A demolition robot drags its 24 mm supply cable behind it. Where the cable leaves the turret we need an arm that holds it clear of the rear wall, so that it doesn't chafe on the edge as the machine turns.

The arm sits on a sheet face that slopes at 45 degrees, falling toward the rear. The cable comes out of that face level, 1,190 mm above the ground, through a slot 38 mm wide and 54 mm long up the slope. At that height the face is 53 mm ahead of the rear wall's outside. The mouth should stand at least 50 mm behind the wall.

The cable is anchored inside, so the arm only guides it. Allow 1 kN sideways or downward at the mouth if the cable snags. A rubber grommet will line the mouth. Rain and rubble are normal. One per machine, 60 a year.

The cable needs a closed guide with no edge to rub on, and a short piece of square tube is that already. S355 tube of 50 × 50 × 4 mm is sawn square at the mouth and at 45 degrees at the root, so it sits flat on the sloping face. No bracket is needed.

Its inside is 42 mm wide, and the mitre stretches that to 59 mm up the slope, so the tube surrounds the 38 × 54 slot completely.

Along its middle the tube is 126 mm long, which puts the mouth 73 mm behind the rear wall. A snag of 1 kN there bends the root by 1,000 × 126 / 9,490 = 13 MPa, so the wall could be thinner for strength. The square mouth gives the grommet a flat edge to sit on.

The model, in CadQuery:

```python
"""Cable holder.

The origin lies where the tube's middle meets the sloping face; X points to the rear and Z up.
TURRET_REAR and HOLDER_END count from the turret's slewing axis, REAR_HIGH and HOLDER_Z from the ground.
"""

import cadquery as cq

TURRET_REAR = 775
REAR_HIGH = 1137
HOLDER_Z = 1190
HOLDER_END = 848
HOLDER_TUBE = (50, 50, 4)


def bar(width, height, radius, low, high):
    """A bar along X with rounded edges."""
    return (
        cq.Workplane("YZ", origin=(low, 0, 0))
        .rect(width, height)
        .extrude(high - low)
        .edges("|X")
        .fillet(radius)
    )


def tube(width, height, wall, low, high):
    inside = bar(width - 2 * wall, height - 2 * wall, wall, low, high)
    return bar(width, height, 2 * wall, low, high).cut(inside)


start = TURRET_REAR - (HOLDER_Z - REAR_HIGH)
slope = cq.Workplane("XZ").polyline([(-60, 60), (60, -60), (-60, -60)]).close().extrude(60, both=True)
holder = tube(*HOLDER_TUBE, -HOLDER_TUBE[1], HOLDER_END - start).cut(slope)

result = holder
```
